This tray holds a drone's cells and is also the aircraft's belly, so it meets the ground first in a 1 m fall; 50,000 are needed a year. From the ground midway between the rotors, nose toward −y, its outside continues a hull 52.2 mm wide with its tail at y 47.5 where the lid closes it at z 14.3, and a wall faces it at y −39.5; inside go two stacked cells, each 34 × 62 × 5.8 mm, centred at y 6, and a socket 12 × 4.6 mm and 10.9 long, mouth at y −39.3 and z 8.6, with a 14.8 mm wide flange 1.3 mm behind the mouth, over a 30 × 9.5 mm board. Lid screws come down at (±20.5, −21) and (±20.5, 29), the lid's 18 mm wide latch bends down at the tail, and plugging in pushes the socket rearward.

Pouch cells must not take the plug's push. A bulkhead 1.5 mm thick therefore stands 0.1 mm behind the socket and rises to z = 11.4, between it and the cells. For the pull, the socket's flange bears behind the 1.1 mm front wall.

The tray is ABS, injection moulded, with its belly at z = 1 and lower edges rounded to 5 mm at the sides and tail. All inner features rise from the floor, so the tool opens straight. The socket drops into a slot open at the top.

Ribs stop 0.3 to 0.4 mm from the cells' sides and guide them in; adhesive holds them. Four posts take the lid's screws in deep pilot holes that start at 1.2 mm and widen toward the mouth.

At the tail the wall is cut down to z = 12.9 over 18.8 mm. That gives the latch room to bend, and the notch's floor stops it before a hard thumb overstrains it.

CAD program (FreeCAD, mm):

```python
"""Battery case. A bulkhead behind socket and protection board takes the plug's push, and stands between them and the cells."""

import math
import FreeCAD as App
import Part
from FreeCAD import Vector

WALL = 1.2
RIB = 1.0
DRAFT = 1
SEAM_GAP, PLAY = 0.1, 0.2
BELLY_Z = 1
SKIRT_Z = 14.5
SEAM_Z = 21.5
DECK_Z = 29
WAIST_Z = DECK_Z - WALL / 2
SIDE_R = 600
HULL_BELLY = (25.4, 43.8, 10, 58)
HULL_WAIST = (26.3, 48.7, 13, 72)
BELLY_EDGE_R = 5
CHIN_Y = -39.5
DEEP_PILOT_D = 1.2  # at the floor of the tall posts, whose holes widen more toward the screw
CANOPY_POST_D = 3.5
CASE_Z = SKIRT_Z - PLAY
CASE_FRONT_Y = CHIN_Y + PLAY
LID_PLUG_H = 1.1
CASE_RIB_YS, LID_SCREW_X, BULKHEAD_T, BULKHEAD_Z = (-21, 4, 29), 20.5, 1.5, 11.4
LID_SCREWS = [(side * LID_SCREW_X, y) for side in (-1, 1) for y in CASE_RIB_YS[::2]]
LATCH_W = 18
LATCH_ROOT_Y = 27
LATCH_SLIT = 1.2
LATCH_STOP_Z = 12.9
LID_RIB_X = LATCH_W / 2 + LATCH_SLIT + WALL / 2
CELL_W = 34
CELL_L = 62
CELL_Y = 6
CELL_Z = BELLY_Z + WALL
PLUG_Z = 8.6
PLUG_W = 12
PLUG_H = 4.6
PLUG_PITCH = 3.5
GUARD_W, GUARD_L, GUARD_T = 30, 9.5, 0.8
GUARD_Z = PLUG_Z - PLUG_H / 2 - GUARD_T
SOCKET_L = WALL + PLAY + GUARD_L
FAR = 120


def slab(x0, x1, y0, y1, z0, z1):
    """A box between its faces."""
    return Part.makeBox(x1 - x0, y1 - y0, z1 - z0, Vector(x0, y0, z0))


def post(x, y, d, tip_z, root_z):
    """An upright boss or core pin, d across at its tip and wider at its root."""
    height = abs(root_z - tip_z)
    root_r = d / 2 + height * math.tan(math.radians(DRAFT / 2))
    return Part.makeCone(d / 2, root_r, height, Vector(x, y, tip_z), Vector(0, 0, root_z - tip_z))


def pilot(x, y, floor_z, mouth_z, d):
    """A cored hole for a thread-forming screw."""
    return post(x, y, d, floor_z, mouth_z)


def rib(x0, x1, y0, y1, tip_z, root_z):
    """An upright rib or pocket with these edges at its tip, wider at its root."""
    grow = abs(root_z - tip_z) * math.tan(math.radians(DRAFT / 2))
    x0, x1 = sorted((x0, x1))
    y0, y1 = sorted((y0, y1))
    (z0, g0), (z1, g1) = sorted([(tip_z, 0), (root_z, grow)])
    # a wedge tapers along its y: turn its x, y, z to y, z, x
    wedge = Part.makeWedge(y0 - g0, z0, x0 - g0, x0 - g1, y0 - g1,
                           y1 + g0, z1, x1 + g0, x1 + g1, y1 + g1)
    return wedge.rotated(Vector(0, 0, 0), Vector(1, 1, 1), 120)


def plan(outline, z, inset=0.0):
    """An oblong with bowed sides and ends and round corners, at height z."""
    half_w, half_l, corner_r, end_r = (size - inset for size in outline)
    side_r = SIDE_R - inset
    side_x, end_y = half_w - side_r, half_l - end_r  # centres of the bows
    x, y = half_w - corner_r, half_l - corner_r  # centre of the round corner
    for _ in range(30):
        x = side_x + math.sqrt((side_r - corner_r)**2 - y**2)
        y = end_y + math.sqrt((end_r - corner_r)**2 - x**2)
    centre = Vector(x, y, z)
    to_side = Vector(x - side_x, y, 0).normalize()
    to_end = Vector(x, y - end_y, 0).normalize()
    a = centre + to_side * corner_r
    m = centre + (to_side + to_end).normalize() * corner_r
    b = centre + to_end * corner_r

    def at(p, sx, sy):
        return Vector(sx * p.x, sy * p.y, z)

    arcs = [
        (at(a, 1, -1), Vector(half_w, 0, z), a),
        (a, m, b),
        (b, Vector(0, half_l, z), at(b, -1, 1)),
        (at(b, -1, 1), at(m, -1, 1), at(a, -1, 1)),
        (at(a, -1, 1), Vector(-half_w, 0, z), at(a, -1, -1)),
        (at(a, -1, -1), at(m, -1, -1), at(b, -1, -1)),
        (at(b, -1, -1), Vector(0, -half_l, z), at(b, 1, -1)),
        (at(b, 1, -1), at(m, 1, -1), at(a, 1, -1)),
    ]
    return Part.Wire([Part.Arc(*points).toShape() for points in arcs])


def hull_outline(z):
    """The hull's outline at a height between belly and waist."""
    down = (WAIST_Z - z) / (WAIST_Z - BELLY_Z)
    share = 0.3 * down + 0.7 * down**3
    return tuple(high + (low - high) * share for low, high in zip(HULL_BELLY, HULL_WAIST))


def hull(inset=0.0):
    """Battery, chin, nose and tail as one body up to the waist; with an inset, the room in it."""
    heights = [BELLY_Z + inset + (WAIST_Z - BELLY_Z - inset) * k / 3 for k in range(4)]
    body = Part.makeLoft([plan(hull_outline(z), z, inset) for z in heights], True, False, False, 8)
    belly_edges = [e for e in body.Edges if e.CenterOfMass.z < heights[0] + 0.01]
    return body.makeFillet(BELLY_EDGE_R - inset, belly_edges)


def socket_slot():
    """The slot in the case's front wall that the socket drops into; the lid's tongue closes it."""
    half = PLUG_W / 2 + SEAM_GAP
    return rib(-half, half, CASE_FRONT_Y - 2, CASE_FRONT_Y + WALL + 0.15, PLUG_Z - PLUG_H / 2 - SEAM_GAP, CASE_Z + 1)


def latch_notch():
    """Room in the case's back wall for the latch when it is pressed; its floor stops the latch before it yields."""
    return slab(-LATCH_W / 2 - 0.4, LATCH_W / 2 + 0.4, LATCH_ROOT_Y, FAR, LATCH_STOP_Z, SEAM_Z)


inside_y, bulkhead_y = CASE_FRONT_Y + WALL, CASE_FRONT_Y + SOCKET_L + SEAM_GAP
cell_front, cell_back = CELL_Y - CELL_L / 2 - 0.4, CELL_Y + CELL_L / 2 + 0.4

room = rib(-40, 40, inside_y, 60, BELLY_Z, SKIRT_Z).common(hull(WALL))

walls = []
for side in (-1, 1):
    walls += [rib(side * (CELL_W / 2 + 0.4), side * 30, y - RIB / 2, y + RIB / 2, CASE_Z - LID_PLUG_H - SEAM_GAP, BELLY_Z) for y in CASE_RIB_YS]
    outer, inner = side * LID_RIB_X, side * PLUG_PITCH
    walls.append(rib(outer - RIB / 2, outer + RIB / 2, cell_back, 50, CASE_Z - LID_PLUG_H, BELLY_Z))  # it seats the lid beside the latch
    walls += [rib(x - RIB / 2, x + RIB / 2, inside_y - 0.4, bulkhead_y + 0.5, GUARD_Z, BELLY_Z) for x in (outer, inner)]
    walls.append(rib(inner - RIB / 2, inner + RIB / 2, bulkhead_y + 0.5, cell_front, BULKHEAD_Z - 0.5, BELLY_Z))
walls.append(rib(-GUARD_W / 2, GUARD_W / 2, bulkhead_y, bulkhead_y + BULKHEAD_T, BULKHEAD_Z, BELLY_Z))
ribs = walls[0].multiFuse(walls[1:])
ribs = ribs.cut([rib(side * (PLUG_W / 2 + 1), side * GUARD_W, bulkhead_y - 1, cell_front, GUARD_Z + GUARD_T - PLAY, CASE_Z) for side in (-1, 1)])  # the cells' leads pass
ribs = ribs.multiFuse([post(x, y, CANOPY_POST_D, CASE_Z, BELLY_Z) for x, y in LID_SCREWS])
ribs = ribs.cut([pilot(x, y, CELL_Z + 0.3, CASE_Z, DEEP_PILOT_D) for x, y in LID_SCREWS])
ribs = ribs.common(hull(WALL / 2))

part = rib(-40, 40, CASE_FRONT_Y + 0.13, 60, BELLY_Z - 1, CASE_Z).common(hull())
part = part.cut(room)
part = part.cut([socket_slot(), latch_notch()])
part = part.fuse(ribs)

result = part
Part.show(result)
```
